- Job: the core of the free-running front wheel in a survey crawler's track. It joins the wheel's two side discs and runs on two bearings.
- Datum: the wheel's middle plane, on its axis.
- Side discs: 56 mm bores, 10 mm thick at the bore, inner faces 28 mm either side of the datum. They go on from the ends and are also tied together at their rims.
- Bearings: two sealed 6204 (20 × 47 × 14 mm), outer faces flush with the hub's ends at ±38 mm. The axle stands still and the hub turns.
- Between the bearings the axle is 26 mm thick.
- Room between the discs: the track's lugs reach in to 79 mm from the axis.
- Load: 3.5 kN radial, shared by the bearings; no drive torque.
- Mud, water and grit outside.
- 20 a year.

The hub has to hold two discs at a set distance and two bearings in line, so everything that matters is round and about one axis. It is turned from 6061-T6 bar, which is light and needs no tooling for 20 a year.

The middle is 84 mm across and 56 mm long, and its end faces set the discs' distance. It stays well inside the lugs' tips. The spigots at each end measure 56.06 mm, a 0.06 mm press in the discs.

The outer rings turn relative to the load and would creep if loose, so each 14 mm deep seat is 0.01 mm under the bearing's 47 mm. A 40 mm bore between the seats leaves 3.5 mm shoulders and clears the axle.

That grip alone is too light. A new bearing may measure 0.011 mm under 47 mm, which leaves none, and the aluminium seat outgrows the steel ring by another 0.01 mm for every 20 °C that the wheel warms. The outer rings are therefore also set in bearing retaining compound, spread thinly on the clean seats and kept off the seals. It is a medium-strength grade, so that a worn bearing can still be pressed out.

Only 4.5 mm of wall lies between seat and spigot, so pressing on the discs closes the seats. They are therefore turned with stock left in and bored to size in the assembled wheel.

The part in CadQuery (millimetres):

```python
"""Idler hub. Seats for two 6204 bearings. The side discs close them as they are pressed on, so they are sized last, bored in the assembled wheel"""

import cadquery as cq

BEARING = {6202: (15, 35, 11, 21.4), 6204: (20, 47, 14, 28.6), 6205: (25, 52, 15, 33.6)}  # bore, outside, width, inner ring
PRESS = 0.06
SEAT = 0.01
LEAD_IN = 0.5
CAGE_GAP = 56
WEB_T = 10
HUB_D, SPIGOT_D = 84, 56
HUB_HALF = CAGE_GAP / 2 + WEB_T


def hub_outside():
    d = SPIGOT_D + PRESS
    middle = cq.Workplane("XY").cylinder(CAGE_GAP, HUB_D / 2).edges("%CIRCLE").chamfer(LEAD_IN)
    return cq.Workplane("XY").cylinder(2 * HUB_HALF, d / 2).union(middle)


BEARING_RELIEF = 7  # a housing's shoulder is so much smaller than the seat

seat = BEARING[6204][1] - SEAT  # the outer rings are also set in medium-strength retaining compound
hub = (
    hub_outside()
    .faces(">Z").workplane()
    .cboreHole(seat - BEARING_RELIEF, seat, BEARING[6204][2])
    .faces("<Z").workplane()
    .hole(seat, BEARING[6204][2])
    .faces("<Z or >Z").edges()
    .chamfer(LEAD_IN)
)

result = hub
```
